A machine may raise its platform only when a hand-coupled water hose is off. A proximity switch checks this, and it needs a holder on the flat steel roof of the fuel tank.

- The hose coupling's axis runs 22 mm below the roof's surface and 101 mm to the side of the holder's middle.
- Coupled, it shows a steel cylinder 132 mm in diameter. With the hose off, one of 119.6 mm stays behind.
- The switch has an M12×1 thread, 48 mm long, with a 17 mm hexagon at its rear, and senses with its tip. It surely sees steel at 8.1 mm; its nominal range is 10 mm.
- It must see the first cylinder and not the second.
- Vibration, spray and knocks from the hose. Twenty a year.

The holder is an upright plate, 36 mm wide, 38 mm high and 10 mm thick. It is cut from S355, which can be welded to the tank's steel roof.

The switch screws straight into an M12×1 hole. Ten millimetres of fine thread carry it, but don't lock it against vibration, and a single turn back would take its tip 1 mm further from the coupling, to the very edge of the 8.1 mm at which it surely sees steel. So it goes in with thread locker, and its hexagon is tightened against the plate.

The hole stands 20 mm above the roof, so the switch looks at the coupling 42 mm above its axis. Screwed home, its tip is 58 mm from the axis in the sideways direction. The coupled cylinder is then 7 mm away, inside the assured 8.1. The smaller one is 15 mm away on the switch's axis, beyond its range.

That height also leaves 10 mm between the hexagon and the roof for the weld. Around the thread 12 mm of steel remain at the sides and top. The upper corners are rounded to 8 mm, so that a dragged hose doesn't catch.

The model, in CadQuery:

```python
"""Switch lug."""

import cadquery as cq

LUG = 10
HOSE_SWITCH_AT, SWITCH_LUG = (-1262, -654, 20), (36, 38)  # the switch's x and y on the whole machine and its height above the roof; the plate's width and height

result = (
    cq.Workplane("XY")
    .box(SWITCH_LUG[0], LUG, SWITCH_LUG[1], centered=(True, True, False))
    .edges("|Y and >Z")
    .fillet(8)
    .faces("<Y")
    .workplane(origin=(0, 0, HOSE_SWITCH_AT[2]))
    .hole(12)
)
```
